The lifting screw of an engine carrier pulls its carriage up through a pair of brackets, one on each side of the nut block. Please design the bracket; both sides use the same one, 120 a year.

Take the carriage plate's front face and the crankshaft axis as datums. The pivot lies 115 mm in front of the plate and 10 mm above the axis. The nut block is 100 mm wide, centred. Gearboxes stand on both sides, their flanks 72 mm from the centre plane.

A 20 mm pivot pin enters from outside. Its head, 52 mm across and 5 mm thick, lies on the bracket and is held by three M5 screws on 37 mm. Along the carriage plate there is free height from 100 mm above the axis to 300 mm below.

Each bracket carries 6.5 kN upward in normal lifting and 15 kN if the lift jams. The joint to the carriage is permanent.

Width is the tight dimension. From the block's side at 50 mm I leave 1 mm of play, then 15 mm of bracket and the 5 mm pin head. That ends at 71 mm, 1 mm short of the gearbox.

A 15 mm S355 plate, cut by laser and welded edge-on to the carriage, is ample. In a jam, 15 kN at 115 mm bends the 250 mm high root with 11 MPa, and the pin presses its hole with 15,000/(20 × 15) = 50 MPa. The tall root, from 60 mm above the axis to 190 mm below, spreads the load along the weld.

The nose is 72 mm high and reaches 34 mm beyond the pin's centre, so it backs the whole head. Its corners are rounded.

The 20 mm holes of both brackets are reamed in line after welding, otherwise the block would bind on its pins. Three M5 threads hold the head.

CAD program (build123d, mm):

```python
"""Nut bracket, lying flat: x runs toward the carriage plate, whose front face is at x = 645; y is the height above the crankshaft axis."""

from math import cos, radians, sin
from build123d import *

def around(d, count, start=0.0):
    """Points on a bolt circle."""
    return [(d / 2 * cos(radians(start + 360 * k / count)), d / 2 * sin(radians(start + 360 * k / count))) for k in range(count)]


LUG_T = 15
PIN_D = 20
PIN_SCREWS = around(37, 3, 90)
SCREW_Y = 530
TRUNNION_UP = 10
CARRIAGE_Y = 645


def on(place, points, z=0.0, flip=False):
    """Places at the points of a pattern."""
    return [place * Pos(x, y, z) * Rot(180 * flip, 0, 0) for x, y in points]


def shifted(points, x=0.0, y=0.0):
    return [(u + x, v + y) for u, v in points]


def outline(points, plane=Plane.XY):
    """A sketch through points; a third number rounds that corner."""
    turn = sum(a[0] * b[1] - b[0] * a[1] for a, b in zip(points, [*points[1:], points[0]]))
    with BuildSketch() as sketch:
        Polygon(*[p[:2] for p in (points if turn > 0 else points[::-1])], align=None)
        for x, y, radius in [p for p in points if len(p) > 2]:
            fillet(sketch.vertices().sort_by_distance((x, y, 0))[0], radius)
    return plane * sketch.sketch


def slab(points, thickness, plane=Plane.XY, mode=Mode.ADD):
    extrude(outline(points, plane), thickness, dir=plane.z_dir, mode=mode)


def boss(d, z0, z1, points=((0, 0),), plane=Plane.XY, mode=Mode.ADD):
    """Round bosses from z0 to z1."""
    with BuildSketch(plane.offset(z0)) as sketch:
        with Locations(*points):
            Circle(d / 2)
    extrude(sketch.sketch, z1 - z0, dir=plane.z_dir, mode=mode)


def bore(d, z0, z1, points=((0, 0),), plane=Plane.XY):
    boss(d, z0, z1, points, plane, Mode.SUBTRACT)


def turned(profile, plane=Plane.XY, mode=Mode.ADD):
    """Revolves a profile of (diameter, z); a third number chamfers that corner."""
    with BuildSketch() as sketch:
        add(outline([(p[0] / 2, p[1]) for p in profile]))
        for d, z, size in [p for p in profile if len(p) > 2]:
            chamfer(sketch.vertices().sort_by_distance((d / 2, z, 0))[0], size)
    revolve(plane * (Plane.XZ * sketch.sketch), Axis(plane.origin, plane.z_dir), mode=mode)


def sink(profile, points, plane):
    """Cuts the same turned hole into a face at each point."""
    with BuildPart(mode=Mode.PRIVATE) as cutter:
        turned(profile)
    with Locations(*on(Location(plane), points)):
        add(cutter.part, mode=Mode.SUBTRACT)


def seat(d, through, points=((0, 0),), plane=Plane.XY):
    """Reamed or bored holes that rise from a plane, with a lead-in at each mouth."""
    sink([(0, 0), (d + 1, 0), (d, 0.5), (d, through - 0.5), (d + 1, through), (0, through)], points, plane)


with BuildPart() as part:
    slab([(CARRIAGE_Y, 60), (SCREW_Y - 34, TRUNNION_UP + 36, 20), (SCREW_Y - 34, TRUNNION_UP - 36, 15), (CARRIAGE_Y - 25, -190), (CARRIAGE_Y, -190)], LUG_T)
    seat(PIN_D, LUG_T, [(SCREW_Y, TRUNNION_UP)])
    bore(5, 0, LUG_T, shifted(PIN_SCREWS, SCREW_Y, TRUNNION_UP))

result = part.part
```
